A rubber flap closes the space behind a mower's blade, and this piece holds the flap's upper edge under the frame's rear cross beam. It spans the 816 mm between the side plates and has 34 mm of height, from the beam's underside down to the plates' lower edges; the flap and a 3 mm clamping strip lie against its rear face, with seven M6 × 16 screws from behind, 15 mm below the beam, at the centre and every 125 mm to either side. The flap, 3 mm thick once squeezed, drags through wet grass and can snag, so allow 500 N at any one screw; the yearly need is 300.

Nobody can reach a nut easily in front of the flap, so the bar itself carries the threads. I make it a flat strip of 6.35 mm S235, laser-cut to 816 × 30 mm and tapped M6 in seven places. The plate gives slightly more than one screw diameter of thread. A 16 mm screw passes 6 mm of flap and strip, fills the thread and stands out 3.6 mm in front.

The height of 30 mm puts the screws on the bar's middle line and leaves 4 mm to the side plates' lower edges. The upper edge is welded to the beam. A 500 N snag acts 15 mm below that weld and makes 7.5 N m. Spread over 60 mm of bar, that is 7,500 / 403 = 19 MPa. The bar needs no fold or rib.

The part in FreeCAD (millimetres):

```python
"""Flap bar. Y is the height above the ground, with the beam's underside at 183.95; Z runs forward from the face that the flap lies against."""

import FreeCAD as App
import Part
from FreeCAD import Vector

PLATE = 6.35
BEAM = 38.1
SIDE_X = 408
BEAM_Z = 203
FLAP_BAR = 30
FLAP_SCREWS_X = range(-375, 376, 125)
FLAP_SCREW_Z = BEAM_Z - (BEAM + FLAP_BAR) / 2


def holes(d, spots):
    """Round holes, to cut from the plate."""
    return [Part.makeCylinder(d / 2, PLATE + 2, Vector(u, v, -1)) for u, v in spots]


FLAP_SCREWS = [(x, FLAP_SCREW_Z) for x in FLAP_SCREWS_X]

bar = Part.makeBox(2 * SIDE_X, FLAP_BAR, PLATE, Vector(-SIDE_X, FLAP_SCREW_Z - FLAP_BAR / 2, 0))

result = bar.cut(holes(6, FLAP_SCREWS))
Part.show(result)
```
